Behind the brush roller of a robot vacuum, a soft edge has to stop dirt from escaping to the rear.

Datum: robot's centre, y rearward, z up from the floor.
- The suction mouth in the roller's guard spans x = −70.5 to 77.5 and ends at y = 41.5.
- Behind it the guard's underside starts at y = 42, z = 3.3, and rises 5 mm over the next 17.5 mm. The edge is carried there.
- The roller, radius 19.3, turns about y = 26, z = 19.3; stay clear of it.
- Guard and roller settle as the bristles bend. Before that, the edge may hang up to 1.5 mm above the floor. Over carpet both can rise, by up to 5.8 mm at the edge.
- Some air must still enter from behind when the edge touches.
- It drags over tiles, carpet and wet patches at 0.3 m/s, and 100,000 are needed a year.

The edge must rub on the floor for years and pass over carpet without tearing off. NBR stands the rubbing and the damp, and is pressed to shape, as the slots break the section along the strip's length, which plain extrusion can't do.

The strip is 148 mm long, the full width of the mouth. Its upper face follows the guard's slope for 4.6 mm, which gives the glue a broad seat. From there it narrows to a lip 1.2 mm thick that leans slightly forward and ends 1 mm above the floor. The bristles bend first, then the lip lands.

A closed lip would shut off the air from behind. Forty-nine slots, 1 mm wide at a pitch of 3 mm, cut the lowest 0.9 mm into short teeth. Air sweeps through them towards the mouth. The teeth are 1.2 to 2.3 mm thick, more than their height, so they hardly bend: over carpet the lip doesn't fold, but rises with the guard. The strip stays over 3 mm clear of the roller.

The model, in FreeCAD:

```python
"""Scraper."""

import FreeCAD as App
import Part
from FreeCAD import Vector

GUARD, GUARD_TAB, MOUTH = (-80, 91, 2.6, 59.5), (-32, 34, 69.4), (-70.5, 77.5, 10.5, 41.5)
GUARD_PROFILE = [(GUARD[2], 8), (12, 3.3), (42, 3.3), (GUARD[3], 8.3), (GUARD_TAB[2], 8.3)]

(y0, z0), (y1, z1) = GUARD_PROFILE[2:4]
back = (y0 + 4.6, z0 + 4.6 * (z1 - z0) / (y1 - y0))

profile = [(y0, z0), back, (back[0], back[1] - 1), (y0 + 0.6, 1), (y0 - 0.6, 1)]
points = [Vector(MOUTH[0], y, z) for y, z in profile]
scraper = Part.Face(Part.makePolygon(points + points[:1])).extrude(Vector(MOUTH[1] - MOUTH[0], 0, 0))

slots = [Part.makeBox(1, 8, 1.9, Vector(MOUTH[0] + 1.5 + 3 * k, y0 - 1, 0)) for k in range(49)]
scraper = scraper.cut(slots)

result = scraper
Part.show(result)
```
